Nine 7.938 mm balls on a 39 mm pitch circle must be kept evenly spaced in a greased bearing, by a cage of two identical halves that close round the balls from either side and are joined for good once these are in place. Between a 34 mm inner ring and a 44 mm outer ring the cage may touch neither, and measured from the plane of the ball centres the rubber seals leave it 5.1 mm each way. The shaft turns at up to 300 rpm, either way, in a machine that is washed daily, and 40,000 halves are used in a year.

The cage only guides the balls, so thin strip is enough: stainless 304, 0.6 mm thick, in case water gets past the seals. At 40,000 a year it suits press tools. A flat ring is blanked, nine round pockets are pressed, the rim is trimmed and the holes are pierced last, so that forming can't distort them.

Each pocket has a 4.12 mm inside radius, 0.15 mm more than the ball's, so the balls turn freely. With the strip's thickness it reaches 4.7 mm from the ball plane, inside the 5.1 mm allowed. The ring is 3.8 mm wide, from 35.2 to 42.8 mm, and clears both bearing rings by 0.6 mm a side.

Between pockets about 3 mm of flat remains, room for a 1.2 mm rivet with a 2.1 mm head. Its hole is 1.3 mm. The pockets' feet are rounded so that the strip doesn't tear.

The part in FreeCAD (millimetres):

```python
"""Cage half."""

import math
import FreeCAD as App
import Part
from FreeCAD import Vector

BALLS, BALL_D, PITCH_D = 9, 7.938, 39  # 5/16 inch balls
BALL_ANGLES = [i * 360 / BALLS for i in range(BALLS)]
CAGE_T, CAGE_W, POCKET_R, FOOT_R = 0.6, 3.8, BALL_D / 2 + 0.15, 0.6
RIVET_HOLE = 1.3
RIVET_ANGLES = [angle + 180 / BALLS for angle in BALL_ANGLES]
ORIGIN, Z = Vector(0, 0, 0), Vector(0, 0, 1)


def pocket(lift):
    """The room under one of the cage's pockets, up to the face that lies lift above the strip's underside."""
    dome, foot = POCKET_R + lift, FOOT_R + CAGE_T - lift
    reach = math.sqrt((dome + foot) ** 2 - (lift + foot) ** 2)
    foot_centre = Vector(reach, 0, lift + foot)
    blend = foot_centre * (dome / (dome + foot))
    # the dome arc's middle lies this way from its centre, the foot arc's the opposite way
    middle = (foot_centre * (1 / (dome + foot)) + Z).normalize()
    top, end = Vector(0, 0, dome), Vector(reach, 0, lift)
    dome_arc = Part.Arc(top, middle * dome, blend).toShape()
    foot_arc = Part.Arc(blend, foot_centre - middle * foot, end).toShape()
    lines = Part.makePolygon([end, Vector(0, 0, lift), top])
    profile = Part.Face(Part.Wire([dome_arc, foot_arc] + lines.Edges))
    return profile.revolve(ORIGIN, Z, 360)


def around(shape, angles):
    """Copies of the shape on the pitch circle, one at each angle."""
    placed = shape.translated(Vector(PITCH_D / 2, 0, 0))
    return [placed.rotated(ORIGIN, Z, angle) for angle in angles]


cage = Part.makeCylinder(PITCH_D, CAGE_T)
cage = cage.multiFuse(around(pocket(CAGE_T), BALL_ANGLES)).removeSplitter()
cage = cage.cut(around(pocket(0), BALL_ANGLES))

ring = Part.makeCylinder((PITCH_D + CAGE_W) / 2, BALL_D)
ring = ring.cut(Part.makeCylinder((PITCH_D - CAGE_W) / 2, BALL_D))
cage = cage.common(ring)

rivet_hole = Part.makeCylinder(RIVET_HOLE / 2, CAGE_T + 2, Vector(0, 0, -1))
cage = cage.cut(around(rivet_hole, RIVET_ANGLES))

result = cage.removeSplitter()
Part.show(result)
```
